Four beams carry a lifting deck's two roller rails and join its side frames; 200 a year. Take x from the deck's middle and z from the roller axes. The side frames' inner faces are at x = ±748, and they hang from chains at ±846. The rails, 50.8 mm wide, fill x = 358 to 408.8 on both sides and z = −76 to 25.5. Boards pass at z = 44, and nothing may hang below the rails. Rollers leave at least 60 mm along the flow. A drive chain runs beside one rail, x = 334 to 354, its upper run above z = 23 and its lower between −27 and −52. With an off-centre stack a beam's share is 7.4 kN, and the nearer chain holds 4.4 kN of it. While the stack rolls on, this can double.

Beam and rail need the same height, so they must pass through each other. I stand a 25.4 mm plate on edge, 101.6 mm high, and notch it from the top down to the roller axes. The notches are 51.2 mm wide, which gives each rail 0.4 mm of play for assembly, and 76 mm of plate runs on below them.

The weakest place is at the notch beside the drive chain. The window for the chain's lower run ends 1 mm short of that notch's side, and leaves 25 mm of plate above it and 21 mm below, with a section modulus of 22,100 mm³. The moment is 4.4 kN × 488 mm = 2.15 kN m, or 97 MPa, and up to 194 MPa while the stack rolls on. S235 of this thickness yields at 225, so I wouldn't go thinner.

The chain's upper run crosses a step cut down to z = 18, and the lower run a window of 26 × 30 mm, which leaves 21 mm of plate below it. Laser cutting makes notches, step and window in one pass, in place to each other. The length of 1,496 mm fits between the side frames.

The part in build123d (millimetres):

```python
"""Deck beam. Its origin lies at the deck's middle and the roller axes' height; y is the brief's z, and z runs against the flow.
Under the rated stack the four beams let the side frames lean in by 1.2 at their upper guide wheels, 435 above the roller axes."""

import math
from build123d import *

IN = 25.4  # bar, tube and plate are stocked in inch sizes
T3 = 2.66
T13 = 12.7
LIGHT = 2 * IN
HEAVY = 4 * IN
POST = 4.75 * IN
POST_X = 848
OUT_X = POST_X + POST / 2
CHAIN_10B = (15.875, 10.16, 9.65, 1.6, 14.7, 5.08, 19.6, 9.0)
UCP205 = (IN, 36.5, 140, 38, 105, 13, 15, 71, 34.1, 14.3, 33.8)
UCP207 = (1.375 * IN, 47.6, 167, 48, 127, 17, 18, 93, 42.9, 17.5, 46.7)
SHIM = T3  # changed for a thicker or thinner one to set a bearing
ROLLER_TEETH = 12
RAIL_X = 358
LOOP_GAP = 14
LOOP_X = RAIL_X - LOOP_GAP
SLEEPER_TOP = T13 + LIGHT
PEDESTAL_H = 2.25 * IN
COUNTER_Z = SLEEPER_TOP + PEDESTAL_H + UCP205[1]
FLOOR_TEETH = 15
FLOOR_R, ROLLER_R = [CHAIN_10B[0] / 2 / math.sin(math.pi / teeth) for teeth in (FLOOR_TEETH, ROLLER_TEETH)]
FLOOR_Z = COUNTER_Z + FLOOR_R - ROLLER_R  # axes of the floor rollers
FLOOR_RAIL_H = 5.5 * IN
RAIL_RISE = SLEEPER_TOP + FLOOR_RAIL_H - FLOOR_Z  # a floor rail's top, and each chain guard's underside, over the roller axes
GUARD_STEP = 13
DECK_RISE = RAIL_RISE - GUARD_STEP  # the frame's top over the roller axes
DECK_BEAM_T, DECK_BEAM_PLAY = IN, 0.4  # beams and rails are notched into each other
CHAIN_RELIEF, CHAIN_WINDOW, CHAIN_WINDOW_DROP = 18, (26, 30), 40  # for the deck chain's upper and lower runs, from the roller axes
MODULE = 4
PINION_TEETH = 18
MESH_GAP = 0.8
RACK_H = 1.75 * IN
RACK_X = OUT_X + RACK_H - MODULE  # pitch line
LEVEL_X = RACK_X + MODULE * PINION_TEETH / 2 + MESH_GAP
LEVEL_PAD_T = 1.375 * IN
SIDE_OUT = LEVEL_X - UCP207[1] - SHIM - LEVEL_PAD_T  # outer face of the uprights
SIDE_IN = SIDE_OUT - HEAVY
SILL_IN = SIDE_IN - LIGHT

with BuildPart() as beam:  # as high as the frame
    with BuildSketch():
        with Locations((0, DECK_RISE)):
            Rectangle(2 * SILL_IN, HEAVY, align=(Align.CENTER, Align.MAX))
        with Locations(*[(x * (RAIL_X + LIGHT / 2), 0) for x in (-1, 1)]):
            Rectangle(LIGHT + DECK_BEAM_PLAY, HEAVY, align=(Align.CENTER, Align.MIN), mode=Mode.SUBTRACT)  # the rails lie in these notches
        with Locations((RAIL_X, CHAIN_RELIEF)):
            Rectangle(2 * LOOP_GAP, HEAVY, align=(Align.MAX, Align.MIN), mode=Mode.SUBTRACT)
        with Locations((LOOP_X, -CHAIN_WINDOW_DROP)):
            RectangleRounded(*CHAIN_WINDOW, 4, mode=Mode.SUBTRACT)
    extrude(amount=DECK_BEAM_T / 2, both=True)

result = beam.part
```
